The top of a machine cabinet is closed by a sheet steel cover and a clear window, each lying between two frame rails 400 mm long. This part runs along a rail and carries one edge of either. The cover or window has M4 studs pointing down, 7.5 mm from the rail's side and 100 and 300 mm from the rail's front end, and each takes a nut 7 mm across flats from below. A cover weighs about 2 kg and rests on two such parts; nobody stands on it. The maker needs 240 a year.

With 1 kg to carry, strength doesn't decide anything here; room for the nut does. A 15 x 3 mm flat bar puts the stud line at its middle, and the nut's corner then stays about 3.5 mm clear of the rail, enough to get it started.

The bar is mild steel, so it welds straight to the rail. It is sawn to 400 mm to fill the rail's length and drilled twice at 4.5 mm, which gives an M4 stud half a millimetre of play. The holes lie symmetrically along the length and across the width, so the ledge fits either way round and on either side. One piece therefore serves both cover and window, welded at the height that each needs.

CAD program (build123d, mm):

```python
"""Top ledge, stood on end: z runs along the rail from its front end, x across the bar, y through its thickness."""

from build123d import *

Y = Vector(0, 1, 0)
Z = Vector(0, 0, 1)
CUT = Mode.SUBTRACT
CLEAR = {3: 3.4, 4: 4.5, 5: 5.5, 6: 6.6, 8: 9, 10: 11, 12: 13.5}
DEPTH = 440
TUBE = 20
INNER_D = DEPTH - 2 * TUBE
STRIP_W, STRIP_T = 15, 3  # flat bar for ledges
COVER_STUD_YS = (120, 320)  # from the cabinet's front, which is TUBE ahead of the rail's front end


def place(origin, z=Z, x=None):
    return Location(Plane(origin, x_dir=x, z_dir=z))


def both(size):
    return -size / 2, size / 2


def block(x, y, z, mode=Mode.ADD):
    """A box between two values on each axis."""
    with Locations((sum(x) / 2, sum(y) / 2, sum(z) / 2)):
        Box(abs(x[1] - x[0]), abs(y[1] - y[0]), abs(z[1] - z[0]), mode=mode)


def rod(d, length, start=(0, 0, 0), way=Z, mode=Mode.ADD):
    with Locations(place(start, way)):
        Cylinder(d / 2, length, align=(Align.CENTER, Align.CENTER, Align.MIN), mode=mode)


def hole(d, depth, start=(0, 0, 0), way=Z):
    rod(d, depth, start, way, CUT)


with BuildPart() as ledge:
    block(both(STRIP_W), both(STRIP_T), (0, INNER_D))
    for y in COVER_STUD_YS:
        hole(CLEAR[4], STRIP_T, (0, -STRIP_T / 2, y - TUBE), Y)

result = ledge.part
```
